- Holds the hand-turned worm that rotates a snow chute.
- Datum: top of a 4 mm shelf, directly under the middle of the worm.
- Worm: 48 long, 56 outside diameter, axis 47.5 above the shelf, on a 12 mm shaft that sticks out at both ends.
- Toothed ring: 200 outside diameter, 5 thick, from 45 to 50 above the shelf; its centre is 120 to the side of the worm's axis.
- Shelf: two holes for M6, 15 mm to each side of the worm's axis. With the worm in place, a tool reaches them only from below.
- End thrust on the worm: 450 N either way, when someone forces a frozen chute.
- Slow turning by hand; snow and salt. 500 a year.

The worm needs a bearing at each end and a stop for its thrust. A U of 4 mm sheet gives all of these in one piece. Its legs stand 49 mm apart inside, so the 48 mm worm has 0.5 mm at each end and pushes straight against them. The shaft turns in plain 12.2 mm holes, which is enough at hand speed.

Thrust bends one leg: 450 N x 39.5 mm = 17.8 N m just above the bend. At 54 mm wide and 4 thick that is 123 MPa, comfortable for S355.

The legs can't stay 54 mm wide all the way up. At ring height the teeth come within about 23 mm of the worm's axis, so the legs taper to about 20 mm each side there and pass with roughly 3 mm.

The worm covers the base. Two holes in it take pressed-in M6 nuts, and the screws come up through the shelf.

The part in CadQuery (millimetres):

```python
"""Worm bracket."""

import cadquery as cq

NECK_TOP = 476
SHELF_Z = 433
SLIP_T = 2
RING_T = 5
RING_Z = NECK_TOP + SLIP_T
CHUTE_WORM_L = 48
CRANK_SHAFT_D = 12
BRACKET_T = 4
WORM_PLAY = 0.5
CHUTE_WORM_Z = RING_Z + RING_T / 2

CLINCH = {5: (6.4, 8.7, 2), 6: (8.7, 11, 4)}  # hole, body, height
BRACKET_BOLTS = [(-15, 0), (15, 0)]
BRACKET_HALF = CHUTE_WORM_L / 2 + WORM_PLAY + BRACKET_T


def make_worm_bracket():
    high, half = CHUTE_WORM_Z - SHELF_Z, BRACKET_HALF
    inside = (
        cq.Workplane("XY", origin=(0, 0, BRACKET_T))
        .box(60, 2 * (half - BRACKET_T), high + 20, centered=(True, True, False))
        .edges("|X and <Z")
        .fillet(BRACKET_T)
    )
    sheet = (
        cq.Workplane("XY")
        .box(60, 2 * half, high + 20, centered=(True, True, False))
        .edges("|X and <Z")
        .fillet(2 * BRACKET_T)
        .cut(inside)
    )
    outline = (
        cq.Workplane("XZ")
        .polyline([(-27, 0), (27, 0), (27, 12), (16, high + 18), (-16, high + 18), (-27, 12)])
        .close()
        .extrude(half, both=True)
        .edges("|Y and >Z")
        .fillet(16)
    )
    shaft = cq.Workplane("XZ").center(0, high).circle((CRANK_SHAFT_D + 0.2) / 2).extrude(half, both=True)
    bolts = cq.Workplane("XY").pushPoints(BRACKET_BOLTS).circle(CLINCH[6][0] / 2).extrude(BRACKET_T)
    return sheet.intersect(outline).cut(shaft).cut(bolts)


result = make_worm_bracket()
```
